This axle carries one wheel of a sewer crawler and takes its drive from a gear. Measured outward from the crawler's middle plane, it runs in ball bearings of 20 mm bore at 27 to 36 mm and 51 to 63 mm. Between them sits a gear with a 20 mm bore, from 37 to 50.9 mm, driven by a 6 x 6 x 12 key. A rubber lip seal for a 20 mm shaft lies at 64.5 to 70.5 mm and is changed from outside, over the axle's end. The wheel hub has a 12 mm square hole from 73 to 85 mm and is held by an M8 screw with a thick washer. Worst case is 250 N at a tyre 146 mm out, with 18 N m of torque, in gritty sewage. We need 1,200 a year.

A lip seal in grit wears a soft shaft, so I turn the axle from stainless 420, harden it and grind the 20 mm lengths for bearings and seal. A 24 mm collar, 1 mm thick, parts the inner bearing from the gear. The key seat is 3.5 mm deep.

Past the seal, a cone 1.6 mm long drops to 18.8 mm. It leads the lip on without cutting it, and ends in the shoulder that the hub is drawn against. The square is milled to 11.95 mm. It ends at 84.5 mm, half a millimetre inside the hub's face, so the washer clamps the hub and not the axle.

The weakest section is the square with the M8 thread inside. Bending there is 250 N x 73 mm = 18 N m. Even if the square took all of it without the clamped shoulder, bending would give about 100 MPa at the corners. At the middle of a flat, 73 MPa of bending and about 60 MPa of shear from the 18 N m of torque come to √(73² + 3 x 60²), about 130 MPa, low for hardened 420.

The model, in CadQuery:

```python
"""Axle. Hardened, and ground for the bearings and the seal; stock is what the wheel takes off."""

import cadquery as cq

RUN = 0.05
AXLE_D, SHOULDER_D, SQUARE, SQUARE_CORNERS, SQUARE_L, SEAL_LEAD = 20, 18.8, 12, 16.2, 12, 1.6
WHEEL_SCREW_D = 8
WHEEL_SCREW_PITCH = 1.25
HUB_FACE = 85
HUB_Y = HUB_FACE - SQUARE_L
TRAIN_Y = 36
AXLE_BEARING_Y = 51
HULL_BEARING = (AXLE_D, 37, 9)

GEAR_Y = TRAIN_Y + 1
AXLE_COLLAR_D = 24
AXLE_KEY = (6, 12, (GEAR_Y + AXLE_BEARING_Y) / 2, AXLE_D / 2 - 3.5)


def tapped(body, d, depth, pitch):
    """A blind thread, drilled three pitches deeper."""
    return body.faces(">Z").workplane(origin=(0, 0, 0)).cboreHole(d - pitch, d, depth, depth + 3 * pitch)


def keyseat(width, length, place, floor):
    return cq.Workplane("YZ", origin=(floor, 0, place)).slot2D(length, width, 90).extrude(width)


def axle_blank(stock=0):
    """A cone leads the seal onto its track, and ends in the shoulder that the hub is drawn against."""
    r = AXLE_D / 2 + stock
    edge = 0.8 + stock
    start, end = TRAIN_Y - HULL_BEARING[2], HUB_FACE - 0.5
    track_end = HUB_Y - SEAL_LEAD - 2 * stock * SEAL_LEAD / (AXLE_D - SHOULDER_D)
    blank = (
        cq.Workplane("XZ")
        .polyline([
            (0, start),
            (r - edge, start),
            (r, start + edge),
            (r, TRAIN_Y),
            (AXLE_COLLAR_D / 2, TRAIN_Y),
            (AXLE_COLLAR_D / 2, GEAR_Y),
            (r, GEAR_Y),
            (r, track_end),
            (SHOULDER_D / 2, HUB_Y),
            (SQUARE_CORNERS / 2, HUB_Y),
            (SQUARE_CORNERS / 2, end - edge),
            (SQUARE_CORNERS / 2 - edge, end),
            (0, end),
        ])
        .close()
        .revolve(360, (0, 0, 0), (0, 1, 0))
    )
    return tapped(blank, WHEEL_SCREW_D, 18.5, WHEEL_SCREW_PITCH)


stock = 0

around_square = (
    cq.Workplane("XY", origin=(0, 0, HUB_Y))
    .circle(AXLE_D)
    .rect(SQUARE - RUN, SQUARE - RUN)
    .extrude(SQUARE_L)
)

result = axle_blank(stock).cut(around_square).cut(keyseat(*AXLE_KEY))
```
